- Keeps live cell contacts away from a battery's metal lid, and steadies the upper edge of a circuit board.
- Datum: the battery's middle, and the lid's underside, z = 0. The lid is 50 × 199.
- Board: 1.6 thick, on x 0, top edge at z −1.5. It is pushed up with 20 N when the battery is plugged in.
- Live tabs, 5.5 wide, stand against the board at y ±11.15, ±33.45, ±55.75 and ±78.05. Their tops are at z −2.5.
- Metal ends begin at y ±78. Each has a channel 46 wide that runs on to y ±90.
- Screw heads, 5.7 across, under the lid at (±20, ±86).
- Through the lid, at x −6.5: 5 mm buttons at y −47, −19.5 and −1; 4 mm lamps at y 11.5, 19, 26.5 and 34. Their bodies under the lid, 6.5 long in y, reach from x −11.8 to −3.5, with their tops at z −3.
- Up to 50 V.
- 20 a year.

Only 2.5 mm lies between the lid and the live tabs. A PETG sheet 1.2 mm thick fits there and leaves 1.3 mm of air, or 1 mm when the board is pushed up against it and lifts the tabs by 0.3 mm.

The sheet has three widths. Between the ends it covers the full 50 mm. It then enters their channels with 0.15 mm of play, and a narrower tongue, 33 mm wide, passes between the screw heads. The channels locate it, and the board's edge keeps it within 0.3 mm of the lid, so it needs no screws.

Seven jaws, 12 mm long and 3 mm deep, stand midway between the tabs and stay 2.4 mm from them. They are 6.4 mm wide, which leaves 0.3 mm to the bodies of the buttons and lamps. Their 1.9 mm slots hold the board sideways, with 0.6 mm chamfers to find it. When the battery is plugged in, the board presses the sheet flat against the lid, so the sheet doesn't bend. Lips along both long sides stiffen it.

Holes of 6 and 5 mm pass the buttons and lamps. It prints on the face that meets the lid, and the jaws rise from it.

The model, in FreeCAD:

```python
"""Lid liner. Insulates the lid from the cells' tabs, and holds the power board's top edge in jaws between them; z = 0 lies against the lid."""

import FreeCAD as App
import Part
from FreeCAD import Vector

PACK_W = 50
PACK_L = 199
END_DEEP = 21.5
LINER_T, LINER_LIP, LINER_PLAY = 1.2, 2.4, 0.15
JAW_L, JAW_W, JAW_H = 12, 6.4, 3
CHANNEL_W = 46
CHANNEL_FLOOR = 9.5
BOARD_SLOT = 1.9
HANDLE_SPAN = 40
HANDLE_Y = 86
PANEL_X = -6.5
BUTTON_Y = (-47, -19.5, -1)
BUTTON_D = 5
LAMP_Y = (11.5, 19, 26.5, 34)
LAMP_D = 4
CELL_PITCH = 22.3
FRONT_CELLS = 8


def box_down(width, length, height, x=0, y=0, z=0):
    """A box centred on x and y, with its top at z."""
    return Part.makeBox(width, length, height, Vector(x - width / 2, y - length / 2, z - height))


between, floor = PACK_L - 2 * (END_DEEP + LINER_PLAY), PACK_L - 2 * (CHANNEL_FLOOR + LINER_PLAY)

liner = box_down(PACK_W, between, LINER_T).multiFuse([
    box_down(CHANNEL_W - 2 * LINER_PLAY, 2 * HANDLE_Y - 7, LINER_T),  # fits the ends' channels, short of the handles' screws
    box_down(HANDLE_SPAN - 7, floor, LINER_T),
]).removeSplitter()
holes = [Part.makeCylinder(BUTTON_D / 2 + 0.5, LINER_T + 2, Vector(PANEL_X, y, -LINER_T - 1)) for y in BUTTON_Y]
holes += [Part.makeCylinder(LAMP_D / 2 + 0.5, LINER_T + 2, Vector(PANEL_X, y, -LINER_T - 1)) for y in LAMP_Y]
liner = liner.cut(holes)

lips = [box_down(LINER_LIP, between, LINER_LIP, x=side * (PACK_W - LINER_LIP) / 2) for side in (-1, 1)]
jaw_y = [(i - (FRONT_CELLS - 2) / 2) * CELL_PITCH for i in range(FRONT_CELLS - 1)]
jaws = [box_down(JAW_W, JAW_L, JAW_H, y=y, z=-LINER_T) for y in jaw_y]
slots = [box_down(BOARD_SLOT, JAW_L, JAW_H, y=y, z=-LINER_T) for y in jaw_y]
liner = liner.multiFuse(lips + jaws).cut(slots).removeSplitter()

mouths = [
    e for e in liner.Edges
    if abs(e.CenterOfMass.z + LINER_T + JAW_H) < 0.01
    and abs(e.CenterOfMass.x) < BOARD_SLOT
    and abs(e.Length - JAW_L) < 0.01
]
liner = liner.makeChamfer(0.6, mouths)

result = liner
Part.show(result)
```
